At the end of a robot's wrist, a painted aluminium cap covers a motor. Its top is open, so that plugs and a cable clamp can be reached, and needs a lid.

Measure from the motor's axis. The cap's rim is about 95 mm wide and reaches from y = −61.5 to y = 47, where its side is milled flat. Its corners are round, about 38 mm in radius at the negative end and 13 at the other. M4 threads, 10 deep, lie at (±32, −46) and (±39, 38), and a 1 mm rubber gasket goes between. The opening is 89 mm wide at most.

The wrist moves among workpieces and loose hoses, so nothing may stand proud to catch on them. Weld spatter and splashes are normal. Reckon with a knock of 200 N. We make 300 robots a year.

A flat lid that follows the rim leaves little edge to catch. With the outline that the cap has before milling, it would stand out by 1.5 mm on the milled side, and a hose can catch there. So I set that edge back to y = 47, flush with the cap, and ask the gasket's designer for the same outline, or 1.5 mm of rubber would stick out instead. The lid's corners move in with the edge, and the two screws on that side keep 2.3 mm of sheet beside their cones. I laser-cut it from 6061-T6 sheet, which keeps weight off the wrist, and paint it like the cap.

The screws must be flush too, and that sets the thickness. A countersunk M4 head is 9 mm across and needs a cone 2.25 mm deep, so 3 mm sheet takes it and keeps a 0.75 mm land below. In thinner stock the cone would soon break through.

It is also strong enough. With 200 N in the middle of the 89 mm opening, and a strip 60 mm wide to carry it, the stress is about 50 MPa against a yield of some 240.

Four holes of 4.5 mm leave the M4 screws room to find their threads. The holes are countersunk in a jig after cutting.

CAD program (build123d, mm):

```python
"""Cap lid."""

from typing import NamedTuple
from build123d import *

PITCH = {3: 0.5, 4: 0.7, 5: 0.8, 6: 1, 8: 1.25, 10: 1.5, 12: 1.75, 16: 2}
CORE = {3: 2.5, 4: 3.3, 5: 4.2, 6: 5, 8: 6.8, 10: 8.5, 12: 10.2, 16: 14}
CLEAR = {3: 3.4, 4: 4.5, 5: 5.5, 6: 6.6, 8: 9, 10: 11, 12: 13.5, 16: 17.5, 20: 22}
Z = Vector(0, 0, 1)


def outline(*corners):
    """A face on XY through corners (x, y) or (x, y, radius)."""
    area = sum(a[0] * b[1] - a[1] * b[0] for a, b in zip(corners, corners[1:] + corners[:1]))
    face = Face(Wire.make_polygon([c[:2] for c in (corners if area > 0 else corners[::-1])]))
    for x, y, radius in (c for c in corners if len(c) == 3):
        face = face.fillet_2d(radius, [face.vertices().sort_by_distance((x, y, 0))[0]])
    return face


def profile(*corners):
    """A half section (radius, z) to revolve about Z."""
    return Plane.XZ * outline(*corners)


def turned(*corners, on=Plane.XY):
    return on * Solid.revolve(profile(*corners), 360, Axis.Z)


class Holes(NamedTuple):
    """Holes into the plane: "through", "blind", "tap" (d is the thread) or "ream"; sink is a counterbore (diameter, depth), cone the diameter of a countersink; the drill goes runout past the reamer."""

    on: Plane
    spots: list
    d: float
    depth: float
    kind: str = "through"
    sink: tuple = ()
    fine: float = 0
    runout: float = 1.5
    cone: float = 0

    @property
    def pitch(self):
        return self.fine or PITCH[self.d]

    @property
    def drill(self):
        """Diameter and full depth of the drilled hole."""
        if self.kind == "tap":
            return self.d - self.fine if self.fine else CORE[self.d], self.depth + 2 * self.pitch
        return (self.d - 0.2, self.depth + self.runout) if self.kind == "ream" else (self.d, self.depth)

    def cutters(self):
        r, (core, deep) = self.d / 2, self.drill
        mouth = [(self.sink[0] / 2, 0), (self.sink[0] / 2, -self.sink[1]), (r, -self.sink[1])] if self.sink else [(self.cone / 2, 0), (r, r - self.cone / 2)] if self.cone else [(r, 0)]
        end = [(0, -self.depth)] if self.kind == "through" else [(core / 2, -self.depth), (core / 2, -deep), (0, -deep - 0.3 * core)]
        hole = turned((0, 0), *mouth, (r, -self.depth), *dict.fromkeys(end))
        return [self.on * (Pos(spot) * hole) for spot in self.spots]


def machine(features):
    """Cuts the faces and seats, then all holes, from the part being built."""
    for feature in features.values():
        if not isinstance(feature, Holes):
            add(feature.cutters(), mode=Mode.SUBTRACT)
    if holes := [cutter for feature in features.values() if isinstance(feature, Holes) for cutter in feature.cutters()]:
        add(holes, mode=Mode.SUBTRACT)


SUNK_HEAD = 9
CAP_W = 98
CAP_Y = (-63, 50)
CAP_LID_T, CAP_LID_SPOTS = 3, [(way * x, y) for x, y in ((32, -46), (39, 38)) for way in (-1, 1)]  # plugs and clamp are reached under the lid
CAP_LID_FEATURES = {"screw holes": Holes(Plane.XY.offset(CAP_LID_T), CAP_LID_SPOTS, CLEAR[4], CAP_LID_T, cone=SUNK_HEAD)}


def cap_outline(inset=0, far=0):
    side, near, back = CAP_W / 2 - inset, CAP_Y[0] + inset, CAP_Y[1] - inset - far
    return outline((-side, near, 40 - inset), (side, near, 40 - inset), (side, back, 15 - inset), (-side, back, 15 - inset))


def cap_lid_blank():
    return cap_outline(1.5, 1.5)  # flush with the cap's milled side


blank = cap_lid_blank()
thickness = CAP_LID_T
features = CAP_LID_FEATURES

with BuildPart() as part:
    extrude(blank, thickness, dir=Z)
    machine(features)

result = part.part
```
